For indoor tests of a rocket gimbal, a propeller must press toward its motor with about 1.4 N at 15,000 rpm, turning clockwise seen from the shaft's end. The datum is the motor's front face. The shaft is 2.3 mm in diameter and ends 13.5 mm above it, with a flat 0.85 mm from its centre that starts at 6 mm. Screw heads 8 mm from the axis stand up to 5.1 mm above the face, and a mounting plate beside the motor reaches 3.5 mm. The motor gives at most 0.035 N m. Students must be able to take the propeller off and balance it. Five are made each year.

The thrust points at the motor, so I let it seat the propeller. The bore is reamed to 2.28 mm, a light press on the shaft, and ends 6.5 mm deep at a shoulder on the shaft's end. That puts the hub's underside 7 mm above the motor's face. An M2 set screw bears on the flat, and two small holes in the hub make up for its weight.

The two blades reach 112 mm across. Their angle falls from about 45° at the hub to 15° at the tip, and the chord is widest, 15 mm, at 18 mm radius. Edges are 0.8 mm thick, two printed beads.

I print it flat and solid in PETG, in 0.1 mm layers, so the beads run along the blades. That matters at speed: 0.00125 kg × 0.027 m × 1571² = 83 N per blade, about 3.6 MPa at the root. The heavier blade is sanded to balance. Thrust is still to be measured.

The model, in CadQuery:

```python
"""Propeller. A pusher: it turns clockwise seen from above and blows upward, so that its thrust bears down into the gimbal as a rocket motor's does.

The origin is on the axis at the hub's underside, 7 mm above the motor's front face; z points away from the motor."""

import cadquery as cq

SIDES = (-1, 1)
LEAD_IN = 0.4
SHAFT_L = 13.5
HUB_D, HUB_H, HUB_Z = 12, 8, 7
HUB_BORE, HUB_VENT = 2.28, 1.5  # reamed 0.02 tight on the shaft, down to a shoulder that takes the thrust
SET_SCREW_Z = 3.5
SET_SCREW_PILOT = 1.7
BALANCE_D, BALANCE_DEPTH, BALANCE_AT = 2, 5, (2.8, 3)  # two holes make up for the set screw's weight
BLADE_EDGE = 0.8  # two beads
BLADE = [(4, 7.5, 48, 4), (8, 9, 42, 3.6), (13, 13, 33, 3), (18, 15, 28, 2.7), (27, 14, 22, 2.3), (38, 11.5, 18, 1.9), (48, 9, 16, 1.5), (53, 7.5, 15, 1.3), (56, 5, 15, 1.2)]  # radius, chord, angle, thickness


def bore(d, depth, lead_in=LEAD_IN):
    """A flat-bottomed hole with a chamfered mouth, to subtract."""
    return (
        cq.Workplane("XZ")
        .polyline([(0, 0), (d / 2 + lead_in, 0), (d / 2, lead_in), (d / 2, depth), (0, depth)])
        .close()
        .revolve(360, (0, 0), (0, 1))
    )


def section(radius, chord, angle, thick):
    # aerofoil, thickest toward its leading edge, which is the lower one
    back, face = [
        [(chord / 2, s * BLADE_EDGE / 2), (-chord / 8, s * thick / 2), (-chord / 2, s * BLADE_EDGE / 2)]
        for s in SIDES
    ]
    return (
        cq.Workplane("YZ", origin=(radius, 0, HUB_H / 2))
        .transformed(rotate=(0, 0, angle))
        .spline(back)
        .lineTo(*face[2])
        .spline([face[1], face[0]], includeCurrent=True)
        .close()
        .val()
    )


blade = cq.Workplane(obj=cq.Solid.makeLoft([section(*row) for row in BLADE]))

set_screw = (
    cq.Workplane("XZ", origin=(0, 0, SET_SCREW_Z))
    .circle(SET_SCREW_PILOT / 2)
    .extrude(-HUB_D)
)
balance = (
    cq.Workplane("XY", origin=(0, 0, HUB_H))
    .pushPoints([(s * BALANCE_AT[0], BALANCE_AT[1]) for s in SIDES])
    .circle(BALANCE_D / 2)
    .extrude(-BALANCE_DEPTH)
)

propeller = (
    cq.Workplane("XY")
    .circle(HUB_D / 2)
    .extrude(HUB_H)
    .edges("%CIRCLE")
    .chamfer(LEAD_IN)
    .union(blade)
    .union(blade.rotate((0, 0, 0), (0, 0, 1), 180))
    .cut(bore(HUB_BORE, SHAFT_L - HUB_Z, 0.3))
    .cut(cq.Workplane("XY").circle(HUB_VENT / 2).extrude(HUB_H))
    .cut(set_screw)
    .cut(balance)
)

result = propeller
```
